An encoder with its own bearings rides on the tail of a servo motor's shaft. Something must stop its body from turning, without forcing its bearings when the shaft runs out by 0.05 mm or grows lengthwise.

Datum in mm: a flat wall at z=0, encoder toward -z, axis at x=y=0. The wall has M2 threads at radius 20.5, at 12, 168, 192 and 348°. Their cap screws have 3.8 heads. The encoder is 36 across, and its front face lies at z=-7.1. Two pads with M2.5 threads face ±y at y=±18.4, z=-14.1. Its 12 mm hub passes through the middle. The surrounding bore is 46.

The encoder must be adjustable by 3° either way before the screws are tightened. Speed reaches 9,000 rpm and temperature about 100 °C. Quantity: 20,000 a year.

A rigid bracket would load the encoder's bearings at every turn, so this is a spring made from one piece of 301 strip, 0.2 mm thick. It is pierced, blanked and formed.

Two legs, 15 mm wide and 6 mm high, rise from the wall at x = ±17 and bend in x. Two arms, 9 mm wide, run back along the encoder at y = ±18.5 and bend in y. The flat ring between them, 31 mm outside and 20 mm inside, gives along the shaft. None of the three lets the body turn. I estimate 3 N at 0.05 mm run-out, to be tested.

The ring lies 0.9 mm ahead of the encoder, so it can flex freely.

The feet have slots instead of holes. They allow 1.2 mm either way at radius 20.5, which is 3.4°. The feet end at radius 22.6, inside the 46 mm bore.

The model, in CadQuery:

```python
"""Torque support. A spring coupling: the legs give in X, the arms in Y and the ring along the shaft, but none of them lets the encoder turn.
It takes up 0.05 of run-out with about 3 N. The slots in its feet let the encoder be aligned.
Here z=0 is the middle of the ring's thickness, which lies at z=-6.1 from the wall."""

import cadquery as cq

STAY_T, STAY_BEND_R, STAY_D, STAY_BORE = 0.2, 0.8, 31, 20
LEG_X, LEG_H, LEG_W, FOOT_R = 17, 6, 15, 22.6  # two legs to the bearing wall; sizes to the middle of the strip
ARM_Y, ARM_L, ARM_W, ARM_SCREW = 18.5, 11, 9, 8  # two arms along the encoder
STAY_SCREW_R = 20.5
STAY_ANGLES = (12, 168, 192, 348)
STAY_HOLE = 2.2
STAY_SLOT = 2.4
ENCODER_HOLE = 2.7

HALF_T = STAY_T / 2
OUTER_R = STAY_BEND_R + STAY_T


def level(z):
    return cq.Workplane("XY", origin=(0, 0, z))


legs = (
    cq.Workplane("XZ", origin=(0, LEG_W / 2, 0))
    .moveTo(0, -HALF_T)
    .lineTo(LEG_X + HALF_T - OUTER_R, -HALF_T)
    .tangentArcPoint((OUTER_R, OUTER_R))
    .lineTo(LEG_X + HALF_T, LEG_H - HALF_T - STAY_BEND_R)
    .tangentArcPoint((STAY_BEND_R, STAY_BEND_R))
    .lineTo(FOOT_R + 1, LEG_H - HALF_T)
    .lineTo(FOOT_R + 1, LEG_H + HALF_T)
    .lineTo(LEG_X - HALF_T + OUTER_R, LEG_H + HALF_T)
    .tangentArcPoint((-OUTER_R, -OUTER_R))
    .lineTo(LEG_X - HALF_T, HALF_T + STAY_BEND_R)
    .tangentArcPoint((-STAY_BEND_R, -STAY_BEND_R))
    .lineTo(0, HALF_T)
    .close()
    .extrude(LEG_W)
    .mirror("YZ", union=True)
    .intersect(level(-1.5 * LEG_H).circle(FOOT_R).extrude(3 * LEG_H))
)

arms = (
    cq.Workplane("YZ", origin=(-ARM_W / 2, 0, 0))
    .moveTo(0, HALF_T)
    .lineTo(ARM_Y + HALF_T - OUTER_R, HALF_T)
    .tangentArcPoint((OUTER_R, -OUTER_R))
    .lineTo(ARM_Y + HALF_T, -ARM_L)
    .lineTo(ARM_Y - HALF_T, -ARM_L)
    .lineTo(ARM_Y - HALF_T, -HALF_T - STAY_BEND_R)
    .tangentArcPoint((-STAY_BEND_R, STAY_BEND_R))
    .lineTo(0, -HALF_T)
    .close()
    .extrude(ARM_W)
    .mirror("XZ", union=True)
)

stay = (
    legs
    .union(arms)
    .union(level(-HALF_T).circle(STAY_D / 2).extrude(STAY_T))
    .cut(level(-STAY_T).circle(STAY_BORE / 2).extrude(2 * STAY_T))
)

slot = (
    level(LEG_H - STAY_T)
    .center(STAY_SCREW_R, 0)
    .slot2D(STAY_SLOT + STAY_HOLE, STAY_HOLE, 90)
    .extrude(2 * STAY_T)
)
for angle in STAY_ANGLES:
    stay = stay.cut(slot.rotate((0, 0, 0), (0, 0, 1), angle))

stay = stay.cut(
    cq.Workplane("XZ", origin=(0, 1.5 * ARM_Y, -ARM_SCREW))
    .circle(ENCODER_HOLE / 2)
    .extrude(3 * ARM_Y)
)

result = stay
```
